A sealed box under a field robot holds optics and electronics. Its four sides, 500 × 500 mm outside and 290 mm high, close round two frames that are already made. Three boxes per robot, 15 robots a year.

From the centre of the underside:
- Bottom frame, 496 mm wide and 495.2 mm from front to back, which leaves 0.4 mm for adhesive at the front and at the rear, with an upright flange at 10 to 32 mm height. Top frame, the same size, flange at 263 to 285 mm, with 4 mm rivets at ±40 mm from the middle of the left and right sides, 272 mm up.
- A backing strip at the front and a cooler at the rear, both from 34 to 261 mm height, can cover joints at mid-width. Their fasteners are 4 mm, at ±10 mm and 45, 140 and 235 mm height.
- The lid, 493 mm square, lies flush with the top; rain must drain from the gap round it.
- The box weighs 11 kg; shocks to 3 g. The sides also shed heat. Outdoors.

A closed ring of sheet could not be fitted round the frames' flanges with adhesive in place. I split the sides into two U-shaped halves that close on the frames from left and right. The seams fall at mid-width, where the strip and the cooler cover them. Turned by 180 degrees, one half is the other, so one part serves both: 90 pieces of a single drawing.

It is 2 mm 5052-H32, laser cut and folded twice with a 2 mm inside radius. Aluminium passes heat well and resists rain under its paint. The whole box at 3 g weighs 324 N. Spread over one frame's bond, 22 mm high and nearly 2 m round, that is under 0.01 MPa.

Each half stops 0.2 mm short of the middle, which leaves a 0.4 mm seam for sealant. Holes of 4.2 mm match the fasteners. A notch 12 mm wide in the top edge, down to the frame at 285 mm, lets rain out of the gap round the lid. Open edges are broken before coating.

The part in FreeCAD (millimetres):

```python
"""Module wall. One half of the box; the seams lie in the middle of the front and the back. The notch in the top edge drains the gap round the lid."""

import FreeCAD as App
import Part
from FreeCAD import Vector

RIVET_HOLE = 4.2
SKIN, SKIN_BEND = 2, 2  # folded aluminium and its inside radius
MODULE = 500
MODULE_H = 290
SEAM = 0.4
FRAME_FLANGE = 22
FRAME_RIVET_Y = 40
DRAIN_W = 12
GASKET_SET = 2
LID_T = 3
LID_Z = MODULE_H - LID_T
RIVET_X = 10
RIVET_ZS = (45, 140, 235)
SIDES, THROUGH = (-1, 1), 1000


def rounded_block(reach, radius):
    """A block from the seam out to reach, with its two upright edges there rounded."""
    block = Part.makeBox(reach - SEAM / 2, 2 * reach, MODULE_H, Vector(SEAM / 2, -reach, 0))
    corners = [
        e for e in block.Edges
        if abs(e.CenterOfMass.x - reach) < 1e-3 and abs(e.CenterOfMass.z - MODULE_H / 2) < 1e-3
    ]
    return block.makeFillet(radius, corners)


WALL_RIVETS = [(RIVET_X, z) for z in RIVET_ZS]
TOP_FRAME_Z = LID_Z - GASKET_SET
FRAME_RIVETS = [(side * FRAME_RIVET_Y, FRAME_FLANGE / 2 + 2) for side in SIDES]

half = MODULE / 2
wall = rounded_block(half, SKIN_BEND + SKIN).cut(rounded_block(half - SKIN, SKIN_BEND))

cutters = [
    Part.makeCylinder(RIVET_HOLE / 2, THROUGH, Vector(x, -THROUGH / 2, z), Vector(0, 1, 0))
    for x, z in WALL_RIVETS
]
cutters += [
    Part.makeCylinder(RIVET_HOLE / 2, THROUGH, Vector(0, y, TOP_FRAME_Z - z), Vector(1, 0, 0))
    for y, z in FRAME_RIVETS
]
cutters.append(
    Part.makeBox(SKIN, DRAIN_W, MODULE_H - TOP_FRAME_Z, Vector(half - SKIN, -DRAIN_W / 2, TOP_FRAME_Z))
)
wall = wall.cut(cutters)

result = wall.removeSplitter()
Part.show(result)
```
